- A soft cover for each steel handle of small pliers held all day: 40,000 a year.
- Datum: the pivot; x toward the tips, y outward to the palm.
- The neck, 4.7 mm wide and 7.2 mm thick, ends at x = -20.6, y = 4.9, heading back and 12° outward.
- From there the handle's centre line follows three arcs: R63 turning 15° further out, R140 turning 7.5° back in, then R56 turning 46° in. It ends at x = -96.6, y = 15.
- The steel is about 4 mm wide and 8.1 mm thick in the middle, and 3.1 x 6.7 mm just before its rounded end.
- The hand presses with 50 N, at times 150 N, and pulls lengthwise. The cover must not slip or turn.
- Sweat, flux and light oil reach it. No electrical rating.
- Leave the neck bare ahead of x = -15.

The handle curves both ways, so a close-fitting sleeve would have to stretch over it and could creep off again. I mould the skin directly onto the primed steel; the bond and the bow hold it.

Plasticised PVC of about 70 Shore A is soft to the hand and stands up to sweat. The wall is 1.3 mm over most of the length, which brings the middle to 6.6 mm wide and 10.7 mm thick. A 150 N squeeze spread over 60 mm then presses at about 150 / (60 x 10.7) = 0.23 MPa.

The far end is closed, covering the end of the steel. The mouth lies at x = -18, lapped over the end of the neck, and its outer edge is rounded by 0.5 mm.

The skin is about 80 mm long and thin, and the mould fills it lengthwise from the far end, with vents at the mouth. Filling from both ends would halve the flow path, but the two fronts would trap air and leave a weld line around mid-grip, where the hand presses. The whole path is only about 80 / 1.3 = 62 times the wall, which soft PVC can fill from one end.

CAD program (FreeCAD, mm):

```python
"""Grip."""

import FreeCAD as App
import Part
from FreeCAD import Vector
from math import atan2, copysign, cos, degrees, pi, radians, sin, sqrt

HEAD_T = 7.2
SEAM_R, SEAM_GAP = 8.8, 0.25
NECK_ANGLE, NECK_L, NECK_W = 12, 12.5, 4.7
CROWN_R, SCOOP_AT = 4, 6.2
BOW = [(63, -15), (140, 7.5), (56, 46)]  # arcs of the centre line: radius, angle
CORE_OUT = 2.1  # of the centre line from the neck's inner face
HANDLE = [(-6, 5.1, 7.8, 1.1), (12, 4.1, 8.1, 1.3), (42, 4, 8.1, 1.3), (85, 3, 6.6, 1.3)]
EDGE_SHARE, INNER_SHARE = 0.26, 0.08  # of the width: radius of the edges, and camber of the inner face
END_L, END_FULLNESS = 3, 1.5
GRIP_START, LIP_R = -18, 0.5  # the mouth keeps a full wall, where a dipped one thins out
SECTION_STEP = 3
TOP = HEAD_T / 2
HANDLE_L = sum(radius * radians(abs(angle)) for radius, angle in BOW)


def location(x, y, angle=0):
    return App.Placement(Vector(x, y, 0), App.Rotation(Vector(0, 0, 1), angle))


NECK = location(-SEAM_R, SEAM_GAP, -NECK_ANGLE)  # inner face on y = 0, running toward -x


def across(place, x, y):
    """A point in the plane across the neck or handle: x outward, y up."""
    return place.multVec(Vector(0, x, y))


def on_neck(back, out):
    """The place so far back from the seam and out from the inner face."""
    return NECK * location(-back, out)


def on_bow(s):
    """The place on the centre line so far behind the neck."""
    place = on_neck(NECK_L, CORE_OUT)
    if s > 0:
        for radius, angle in BOW:
            turn = min(degrees(s / radius), abs(angle))
            s -= radius * radians(turn)
            r = copysign(radius, angle)
            place = place * location(0, -r, copysign(turn, angle)) * location(0, r)
    return place * location(-s, 0)


def superellipse(angle, fullness):
    return [copysign(abs(v) ** (2 / fullness), v) for v in (cos(radians(angle)), sin(radians(angle)))]


def neck_section():
    """The end of the neck."""
    flat = NECK_W - CROWN_R + sqrt(CROWN_R ** 2 - TOP ** 2)
    place = on_neck(NECK_L, 0)
    a, b, c, d, crown = (
        across(place, x, y)
        for x, y in ((flat, TOP), (0, TOP), (0, -TOP), (flat, -TOP), (NECK_W, 0))
    )
    return Part.Wire([
        Part.LineSegment(a, b).toShape(),
        Part.LineSegment(b, c).toShape(),
        Part.LineSegment(c, d).toShape(),
        Part.Arc(d, crown, a).toShape(),
    ])


def oval(place, w, t, wall):
    """A handle section: nearly flat inside, crowned toward the palm."""
    r, inner = EDGE_SHARE * w, INNER_SHARE * w
    x, y = r + inner - w / 2, t / 2 - r
    start = 2 * atan2(w - 2 * r - inner, y)
    end = pi - 2 * atan2(inner, y)
    upper = [
        (x + (r + wall) * cos(angle), y + (r + wall) * sin(angle))
        for angle in (start, (start + end) / 2, end)
    ]
    b, mid, a = (across(place, u, v) for u, v in upper)
    low_b, low_mid, low_a = (across(place, u, -v) for u, v in upper)
    ridge = across(place, -w / 2 - wall, 0)
    palm = across(place, w / 2 + wall, 0)
    if wall:
        inside = [Part.Arc(a, ridge, low_a)]
    else:  # the steel has forging draft to each side of the parting
        inside = [Part.LineSegment(a, ridge), Part.LineSegment(ridge, low_a)]
    curves = [Part.Arc(b, mid, a), *inside, Part.Arc(low_a, low_mid, low_b), Part.Arc(low_b, palm, b)]
    return Part.Wire([curve.toShape() for curve in curves])


def handle_sections(coated):
    """Sections of the steel handle behind the neck, or of the grip, which laps over the neck."""
    start, end_l = (HANDLE[0][0], END_L + HANDLE[-1][3]) if coated else (SECTION_STEP, END_L)
    shoulder = HANDLE_L - END_L
    places = [(s, 1) for s in (*range(start, int(shoulder) - 1, SECTION_STEP), shoulder - 1)]
    for angle in range(0, 90, 12):
        size, along = superellipse(angle, END_FULLNESS)
        places.append((shoulder + end_l * along, size))
    sections = []
    for s, size in places:
        a, b = next(rows for rows in zip(HANDLE, HANDLE[1:]) if s < rows[1][0])
        blend = sin(radians(90) * (s - a[0]) / (b[0] - a[0])) ** 2
        w, t, wall = (size * (p + (q - p) * blend) for p, q in zip(a[1:], b[1:]))
        sections.append(oval(on_bow(s), w, t, wall if coated else 0))
    return sections


def loft(sections):
    """A smooth solid through the sections."""
    return Part.makeLoft(sections, True, False, False, 8)


def steel():
    """The neck and handle inside the grip."""
    forward = NECK.Rotation.multVec(Vector(NECK_L - SCOOP_AT, 0, 0))
    neck = Part.Face(neck_section()).extrude(forward)
    handle = loft([neck_section(), *handle_sections(coated=False)])
    return neck.fuse(handle)


def grip_body():
    """The outside of a grip."""
    body = loft(handle_sections(coated=True))
    front = Part.makeBox(40, 80, 80, Vector(GRIP_START, -40, -40))
    body = body.cut(front)
    mouth = max(body.Faces, key=lambda face: face.CenterOfMass.x)
    return body.makeFillet(LIP_R, mouth.Edges)


result = grip_body().cut(steel())
Part.show(result)
```
